A bench balance is levelled at its four corners, and I need the foot for one corner. A handwheel in the base turns on an upright M6 screw. The screw is locked into the foot, and the two move up and down together without turning.

Heights are from the bench, at the normal setting. The screw's lower end is at 6.2 mm. The base's floor is at 20 mm, and its outer edge reaches down to 10 mm. That edge has an opening 30.6 mm wide for the foot; its outer face lies about 12 mm from the screw's axis. From this setting the base must be able to sink 2 mm and rise 4 mm.

The balance weighs 7 kg and may get a 40 N push on top. If it rocks on two diagonal feet, each takes (69 + 40) / 2 = 54 N. Water and detergent get on it. Yearly need: 12,000.

The foot has to slide in the base's edge without turning, carry 54 N and hold the screw. At 12,000 a year it is moulded in ABS, and an unscrewing core forms the M6 thread.

It is 30 mm wide with flat sides, which leaves 0.3 mm on each side of the opening. That stops it turning with the wheel. The height of 18 mm leaves the 2 mm by which the base can sink. With the base raised 4 mm, the foot still reaches 4 mm up into the opening.

The body is hollow from below, with 2.2 mm walls and a 2.5 mm top. The hub is 10.5 mm across, so its wall round the thread is about as thick as the others. It holds 11.8 mm of the screw and ends 4 mm above the bench, so the foot stands on its rim. The rounded front reaches 17 mm from the axis and widens the stance.

The model, in OpenSCAD:

```openscad
// Foot.

$fn = 96;

WALL = 2.5;
RIB_DRAFT = 0.6;
WHEEL_SET_IN = 12.5;
FOOT_W = 30;
FOOT_H = 18;
FOOT_DRAFT = 1;
FOOT_TRUE = FOOT_H - 4;  // level at which the plan has its size
SKIRT = 2.2;
TOP_R = 1;
HUB_Z = 4;
eps = 0.01;

// Plan: a bowed front, with corners of radius FRONT_R and BACK_R
h = FOOT_W / 2;
BACK = -11;
BACK_R = 7;
FRONT = 11.5;
FRONT_R = 4;
NOSE = WHEEL_SET_IN + 4.5;
bow_r = (h * h + pow(NOSE - FRONT, 2)) / (2 * (NOSE - FRONT));
bow_x = NOSE - bow_r;
front_y = h - FRONT_R;
front_x = bow_x + sqrt(pow(bow_r - FRONT_R, 2) - front_y * front_y);
bow_a = atan2(front_y, front_x - bow_x);

function arc(x, y, r, from, to, n = 24) =
    [for (i = [0 : n]) let (a = from + (to - from) * i / n) [x + r * cos(a), y + r * sin(a)]];

// The bow without its ends, which belong to the front corners
function bow(r, n = 40) =
    [for (i = [1 : n - 1]) let (a = bow_a * (2 * i / n - 1)) [bow_x + r * cos(a), r * sin(a)]];

module foot_plan(grow = 0) {
    polygon(concat(
        bow(bow_r + grow),
        arc(front_x, front_y, FRONT_R + grow, bow_a, 90),
        arc(BACK + BACK_R, h - BACK_R, BACK_R + grow, 90, 180),
        arc(BACK + BACK_R, BACK_R - h, BACK_R + grow, 180, 270),
        arc(front_x, -front_y, FRONT_R + grow, 270, 360 - bow_a)
    ));
}

function drafted(z) = (FOOT_TRUE - z) * tan(FOOT_DRAFT);

// Thin slice of the plan with its upper face at level z
module slice(z, grow) {
    translate([0, 0, z - eps])
        linear_extrude(eps)
            foot_plan(grow);
}

module body() {
    steps = 12;
    round_z = FOOT_H - TOP_R;
    round_in = drafted(round_z) - TOP_R / cos(FOOT_DRAFT);
    hull() {
        slice(eps, drafted(0));
        for (i = [0 : steps]) {
            a = FOOT_DRAFT + (90 - FOOT_DRAFT) * i / steps;
            slice(round_z + TOP_R * sin(a), round_in + TOP_R * cos(a));
        }
    }
}

module cavity() {
    hull() {
        slice(0, drafted(0) - SKIRT);
        slice(FOOT_H - WALL, drafted(FOOT_H - WALL) - SKIRT);
    }
    // opens the underside
    translate([0, 0, -eps])
        linear_extrude(2 * eps)
            foot_plan(drafted(0) - SKIRT);
}

module hub() {
    length = FOOT_H - WALL - HUB_Z + eps;
    translate([0, 0, HUB_Z])
        cylinder(h = length, r1 = 10.5 / 2, r2 = 10.5 / 2 + length * tan(RIB_DRAFT));
}

difference() {
    union() {
        difference() {
            body();
            cavity();
        }
        hub();  // hub with an M6 thread
    }
    translate([0, 0, -eps])
        cylinder(h = FOOT_H + 2 * eps, d = 6);
}
```
